Between a sealed gearmotor and the track pulley of a pool cleaner, this link carries the whole travel torque: 4 N m, 8 N m at peak, in both directions. From the floor of the motor shaft's hexagon socket (8.3 mm across flats, 16.5 mm deep), the pulley's hexagon hole (8.05 mm across flats) runs from 19.5 to 62.5 mm, and a fixed plate closes the way at 63 mm. It sits in chlorinated water, goes in by hand from outside, must allow slight misalignment, and is needed 20,000 times a year.

Both sockets are hexagons, so bright hexagon bar of 8 mm across flats needs no machining along its length. I saw it and only face and chamfer the ends.

At 8 N m the torsion is 8000 / (0.189 × 8³) = 83 MPa, which 316 stainless carries, and it withstands chlorinated water.

The pin is 62 mm long in a 63 mm space. It can't bind endwise, yet it always fills the pulley's hole, apart from half a millimetre at most, and keeps at least 15.5 mm in the motor's socket. The plate holds it in, so it needs no clip or cross hole.

The 0.3 mm play in the motor's socket lets it lean by about a degree, which takes up misalignment. A 45° chamfer on both ends takes off the corners and starts below the flats, so it finds either socket by feel and goes in either way round.

The model, in OpenSCAD:

```openscad
// Drive pin. Stainless hexagon bar from the gearmotor's socket through the pulley, kept in by the side plate.

$fn = 96;

PIN_AF = 8;
PIN_L = 62;
PIN_CHAMFER = 1;

flat = PIN_AF / 2 - 0.3;
corner = flat + PIN_CHAMFER;

module hexagon(across_flats) {
    circle(r = across_flats / sqrt(3), $fn = 6);
}

module pin() {
    intersection() {
        linear_extrude(PIN_L) hexagon(PIN_AF);
        rotate_extrude()
            polygon([
                [0, 0], [flat, 0], [corner, PIN_CHAMFER],
                [corner, PIN_L - PIN_CHAMFER], [flat, PIN_L], [0, PIN_L]
            ]);
    }
}

pin();
```
